Please design the piece that holds the front end-stop buffer of a moving standing plate. It stands on the frame's front beam, an S235 tube 50 mm wide with corners of 6 mm radius. Measure from the beam's top face and its centre line.

The buffer is bought: rubber, 30 mm across, 20 mm long, with an M8 stud 10 mm long. Its axis is level, 35 mm up, and points to the rear. Its mounting face must lie 7 mm in front of the centre line. The moving plate passes over the beam at a height of 57 mm. A lug under the plate meets the buffer. By then the plate has risen 9 mm on its ropes, and the lug's lower edge lies 36 mm up.

The drives can press the plate against the buffer with 1.8 kN. Ten a year.

The beam's flat top reaches 19 mm in front of its centre line, and the buffer's face takes the first 7 mm. That leaves 12 mm of flat, and I use all of it: a piece of 50 x 12 mm S235 flat bar, sawn to 50 mm and welded upright.

The lug meets only the buffer's upper half, from 36 to 50 mm up. The push therefore acts about 42 mm up, and the foot sees 1,800 N x 42 mm = 76 N m. On 50 x 12²/6 = 1,200 mm³ that is 63 MPa, so no rib is needed.

The 12 mm also holds an M8 thread longer than the buffer's 10 mm stud. The top ends at 50 mm, level with the buffer's upper edge, and stays 7 mm under the passing plate. Sawing, one drilled hole and a tap are all it takes.

The part in build123d (millimetres):

```python
"""Stop upright. Its origin lies on the beam's top face, 13 mm in front of the beam's centre line; +Y points to the rear."""

from build123d import *

STOP_W = 50
STOP_T = 12
STOP_H = 50
BUFFER_Z = 35
UP = (Align.CENTER, Align.CENTER, Align.MIN)
DOWN = (Align.CENTER, Align.CENTER, Align.MAX)
CUT = Mode.SUBTRACT


def holes(plane, spots, d, depth):
    """Holes that enter at the plane and run against its normal."""
    with Locations(plane), Locations(*spots):
        Cylinder(d / 2, depth, align=DOWN, mode=CUT)


with BuildPart() as upright:
    Box(STOP_W, STOP_T, STOP_H, align=UP)
    holes(Plane.XZ.offset(STOP_T / 2), [(0, BUFFER_Z)], 8, STOP_T)

result = upright.part
```
